A small motor spins the nozzle of a plasma head through a round belt, and this part holds it above the head's base. The motor is Ø28, weighs 125 g and stands shaft down. From its axis it has a Ø12 pilot 2 mm high and two M3 threads, 4 mm deep, at X ±9.5. Two hexagon standoffs with M3 threads, 20 mm high, rise at X ±22. The belt pulls with up to 20 N across that line. A Ø20 pulley on the shaft ends 4 mm below the standoffs' tops, and the head's cover leaves about 60 mm of width in X. The head is moved quickly but stays dry inside. Make 300 a year.

All holes lie on one line, so a narrow flat strip is enough: 54 × 22 mm of 5052 aluminium, 3 mm thick, with 4 mm corners. It is lighter than steel on a fast-moving head, and the 20 N of belt pull is a small load for it.

A Ø12.3 hole takes the motor's pilot. The 2 mm pilot stays within the plate's thickness. A 6 mm long M3 screw then reaches 3 mm into the motor, inside its 4 mm of thread. Its head hangs 3 mm below the plate and clears the pulley by 1 mm.

The four screw holes are Ø3.4. The outline, the pilot hole and the outer pair are laser-cut. The inner pair leaves only 1.65 mm of metal to the pilot hole, so it is drilled in a jig after cutting, which keeps the laser's heat out of that thin web.

The model, in CadQuery:

```python
"""Spin motor plate."""

import cadquery as cq

CLEAR = {3: 3.4, 4: 4.5, 5: 5.5, 6: 6.6}

SPIN_PILOT = 12
SPIN_PLATE = 3
SPIN_PLATE_SIZE = (54, 22)
SPIN_MOTOR_TAPS = [(9.5, 0), (-9.5, 0)]
HEAD_POST_TAPS = [(22, 0), (-22, 0)]


def holed_plate(size, thick, corner, spots, *bores):
    """A flat plate with holes for M3 screws."""
    plate = (
        cq.Workplane("XY")
        .rect(*size)
        .extrude(thick)
        .edges("|Z")
        .fillet(corner)
    )
    holes = cq.Workplane("XY").pushPoints(spots).circle(CLEAR[3] / 2).extrude(thick)
    plate = plate.cut(holes)
    for d in bores:
        plate = plate.cut(cq.Workplane("XY").circle(d / 2).extrude(thick))
    return plate


result = holed_plate(SPIN_PLATE_SIZE, SPIN_PLATE, 4, HEAD_POST_TAPS + SPIN_MOTOR_TAPS, SPIN_PILOT + 0.3)
```
